- Joins the foot of a robot arm to a welding table.
- Arm foot: 190 mm across, centred over one table hole. It has four M8 screws on a 170 mm circle at 45 degrees to the table's edges, and two 8 mm dowels on the same circle, toward the table's front and rear. The screws are 35 mm long and the foot is 20 mm thick under their heads.
- Table: 16 mm holes, 50.8 mm apart. The foot's centre is 76 mm from the table's end and 127 mm from its rear edge. The plate may overhang either by 40 mm.
- An insulating sheet lies between plate and table. M12 table bolts pass through insulating bushes with 15.94 mm shanks; caps of 33 mm cover their heads.
- An emergency stop brings up to 840 N m, the gear's friction included.
- The arm must return to the same place after removal.
- 200 a year.

Only one symmetrical pattern of four bolts fits. Toward the table's end there is a single column of holes, and bolts one pitch away both ways would lie under the foot. One pitch by two puts them 113.6 mm from the centre, where a cap clears the foot by 2 mm. The plate around them is 210 x 254 mm.

Its thickness of 15.88 mm comes from the M8 threads: the screws reach 15 mm into it, nearly two diameters, which suits aluminium. At 840 N m each of the two loaded screws sees 840 / (2 x 0.12) = 3.5 kN.

Two diagonal bolt holes are reamed to 16 mm and locate the plate on their bushes. The other two are 16.5 mm, so that four tight holes don't fight each other. Aluminium tooling plate is already flat. All holes are drilled, tapped and reamed in one set-up, which keeps dowels and bushes true to each other. The top edge has a 1.5 mm chamfer.

The part in CadQuery (millimetres):

```python
"""Base plate."""

import cadquery as cq

FOOT_CIRCLE_R = 85
GRID = 50.8
GRID_HOLE = 16  # reamed, for 5/8 inch fixture tooling
BASE_PLATE = (210, 254, 15.88)
BASE_CHAMFER = 1.5


def corners(w, h, x=0, y=0):
    return [(x - w / 2, y - h / 2), (x + w / 2, y - h / 2), (x + w / 2, y + h / 2), (x - w / 2, y + h / 2)]


def base_bolts():
    return corners(2 * GRID, 4 * GRID)


result = (
    cq.Workplane("XY")
    .box(*BASE_PLATE, centered=(True, True, False))
    .edges("|Z")
    .fillet(12)
    .faces(">Z")
    .edges()
    .chamfer(BASE_CHAMFER)
    .faces(">Z")
    .workplane(origin=(0, 0, 0))
    .pushPoints(base_bolts()[::2])
    .hole(GRID_HOLE)  # reamed: these two bushes locate the arm on the table
    .pushPoints(base_bolts()[1::2])
    .hole(GRID_HOLE + 0.5)
    # foot bolts
    .polarArray(FOOT_CIRCLE_R, 45, 360, 4)
    .hole(8)
    # foot dowels
    .polarArray(FOOT_CIRCLE_R, 90, 360, 2)
    .hole(8)
)
```
